Sheet-metal covers meet at an upright seam on a robot's side, and this bracket holds both edges. It reaches out from the right rear frame post; a second one, turned half round, serves the left front.

Coordinates from the robot's middle on the floor: x to its left, y rearward. The post is a 40 mm square steel tube at x = −250, y = 365, from z = 276 to 504. The covers' inside is at x = −368.5, their seam at y = 310. M4 screws come in from outside: at y = 325 for z = 450, 495 and 610, and at y = 292 for z = 295, 450, 495 and 570.

The side panel ends at z = 590, and nothing may show above it forward of the seam. From z = 512 up, a deck rail takes the space behind y = 355. A guide passes over at z = 632. Loads are the covers' weight and knocks. 300 a year.

All seven screws lie in one plane, and the post stands 98 mm further in. One L-shaped piece of 4 mm S235 with a single bend joins the two. One leg is welded to the post's outer side; the other lies flat behind the covers, with the threads tapped straight into it.

The L runs from z = 282 to 498 and stops below the deck rail. Above that only the flat leg goes on, and it ends at y = 343, 12 mm clear of the rail.

Its top is stepped. Forward of the seam it stops at 586, hidden behind the panel's 590 edge. Behind the seam a 30 mm wide tab rises to 630 for the highest screw, 2 mm under the guide.

A 50 × 160 mm window lightens the leg to the post. At 4 mm the sheet gives an M4 screw one diameter of thread, so no weld nuts are needed.

The model, in CadQuery:

```python
"""Cover bracket right."""

import cadquery as cq

HALF_W = 370
SKIN = 1.5
SEAM = 2
SEAM_Y = 310  # upright seams between end shells and side panels
SHELL_Y = SEAM_Y + SEAM / 2
SIDE_PANEL_TOP = 590
SHELL_SCREW_Y, PANEL_SCREW_Y = 325, 292
BAND_SCREW_Z, HOOD_SCREW_Z, HATCH_SCREW_Z, PANEL_SCREW_Z = (450,), (495, 610), (295, 450), (495, 570)
TUBE = 40
POST_X = 250
POST_Y = 365
BRACKET_T, BRACKET_Z, BRACKET_KNEE, BRACKET_TOP, BRACKET_Y = 4, 282, 498, 630, 276

x, y = -(HALF_W - SKIN), POST_Y - TUBE / 2 + 10
post_x = -(POST_X + TUBE / 2)
middle_z = (BRACKET_Z + BRACKET_KNEE) / 2

# Folded sheet, bent to an inside radius of BRACKET_T
angle = (
    cq.Workplane("XY", origin=(0, 0, BRACKET_Z))
    .polyline([
        (x, BRACKET_Y),
        (x + BRACKET_T, BRACKET_Y),
        (x + BRACKET_T, y - BRACKET_T),
        (post_x, y - BRACKET_T),
        (post_x, y),
        (x, y),
    ])
    .close()
    .extrude(BRACKET_KNEE - BRACKET_Z)
    .edges("|Z and <X and >Y")
    .fillet(2 * BRACKET_T)
    .edges(cq.selectors.NearestToPointSelector((x + BRACKET_T, y - BRACKET_T, middle_z)))
    .fillet(BRACKET_T)
)

# Flat tab above the knee
tab = (
    cq.Workplane("YZ", origin=(x, 0, 0))
    .polyline([
        (BRACKET_Y, BRACKET_KNEE),
        (y - 12, BRACKET_KNEE),
        (y - 12, BRACKET_TOP),
        (SHELL_Y + 2, BRACKET_TOP),
        (SHELL_Y + 2, SIDE_PANEL_TOP - 4),
        (BRACKET_Y, SIDE_PANEL_TOP - 4),
    ])
    .close()
    .extrude(BRACKET_T)
    .edges("|X")
    .filter(lambda e: e.Center().z > BRACKET_KNEE + 1)
    .fillet(4)
)

# Window in the flange on the post
window = (
    cq.Workplane("XZ", origin=((x + post_x) / 2, y, middle_z))
    .rect(50, 160)
    .extrude(BRACKET_T)
    .edges("|Y")
    .fillet(20)
)

# Through holes along x, at (y, z)
side_holes = (
    cq.Workplane("YZ")
    .pushPoints(
        [(SHELL_SCREW_Y, z) for z in BAND_SCREW_Z + HOOD_SCREW_Z]
        + [(PANEL_SCREW_Y, z) for z in HATCH_SCREW_Z + PANEL_SCREW_Z]
    )
    .circle(4 / 2)
    .extrude(-HALF_W)
)

result = angle.union(tab).cut(window).cut(side_holes)
```
